Inside a robot vacuum's lift-out container, dust lies in a central chamber and water stands beside and above it. This part closes the chamber's top and keeps the two apart for good. Coordinates in mm from the robot's middle on the floor, y rearward.

- Chamber: clear ABS, opening x ±58, y -25.7 to 65.0, with its rim at z 57.5.
- The rim is about 1.5 wide at the sides. At front and rear a ledge runs out to the container's walls, at y -26.9 and 66.2.
- The container's cover is at z 66.5. Water needs most of the height below it.
- Air pressure in the tank reaches 3 kPa above this part.
- The fan's suction in the chamber reaches 1 kPa below it.
- A filter fills the chamber's rear from y 54 and is pulled out rearward.
- The owner should see the dust level from above.
- The joint must stay watertight for life and is never opened.
- 50,000 a year.

A joint that is never opened, between two ABS parts, is best welded. I mould this plate in clear ABS too, so that it melts into the chamber's rim and the dust stays visible.

All round its underside runs a small ridge, 0.4 mm high and 0.8 mm wide at its root. Ultrasonic welding melts it into a continuous seam along the middle of the rim. The plate's edge overhangs the seam's middle line by about half a millimetre and clears the container's walls.

The edge is 1.6 mm thick. Inside the seam the plate is 2 mm thick, to resist the pressure: 3 kPa from above and 1 kPa of suction from below make 4 kPa, which over 116 x 91 mm is about 42 N, spread evenly. I estimate that it sags by less than 1 mm. Its top is at z 59.5, which leaves 7 mm for water below the cover.

Two ribs, 1.2 mm thick, dip 2 mm into the chamber with 0.1 mm of play and centre the plate for welding. They end at y 52, ahead of the filter.

CAD program (CadQuery, mm):

```python
"""Container deck."""

import cadquery as cq

DRAFT = 0.7
BIN_FRONT = -29
BIN_REAR = 68
BIN_WALL = 2
DUST_X = 58
BIN_DECK_Z = 57.5
MELT = 0.4
FILTER_DEPTH = 14

DECK_SEAT = (DUST_X + 0.8, BIN_FRONT + BIN_WALL + 0.8, BIN_REAR - BIN_WALL - 0.5)  # the middle line of the deck's weld: sides, front, rear

x, front, rear = DECK_SEAT


def plan(grow):
    return (
        cq.Sketch()
        .rect(2 * (x + grow), rear - front + 2 * grow)
        .vertices()
        .fillet(max(0.9 + grow, 0.5))
    )


def prism(sketch, z0, z1, draft=0.0):
    """The sketch at z0, carried to z1; it narrows on the way by the draft, or widens if that is negative."""
    return (
        cq.Workplane("XY", origin=(0, (front + rear) / 2, z0))
        .placeSketch(sketch)
        .extrude(z1 - z0, taper=draft)
    )


def director(plan, z):
    """The ridge that an ultrasonic weld melts, round the line plan(0), with its tip at z. It is drawn unmelted"""
    return prism(plan(0.4), z + MELT, z, 37).cut(prism(plan(-0.4), z + MELT, z, -37))


# locating ribs
rib_x0, rib_x1 = DUST_X - 1.3, DUST_X - 0.1
rib_y0, rib_y1 = BIN_FRONT + 6, BIN_REAR - FILTER_DEPTH - 2
rib_x, rib_y = (rib_x0 + rib_x1) / 2, (rib_y0 + rib_y1) / 2
ribs = (
    cq.Workplane("XY", origin=(0, 0, BIN_DECK_Z + 0.5))
    .pushPoints([(-rib_x, rib_y), (rib_x, rib_y)])
    .rect(rib_x1 - rib_x0, rib_y1 - rib_y0)
    .extrude(-2.5, taper=DRAFT)
)

result = (
    prism(plan(0.55), BIN_DECK_Z + BIN_WALL, BIN_DECK_Z + MELT)
    .union(director(plan, BIN_DECK_Z))
    .union(prism(plan(-1.3), BIN_DECK_Z + 1, BIN_DECK_Z))
    .union(ribs)
)
```
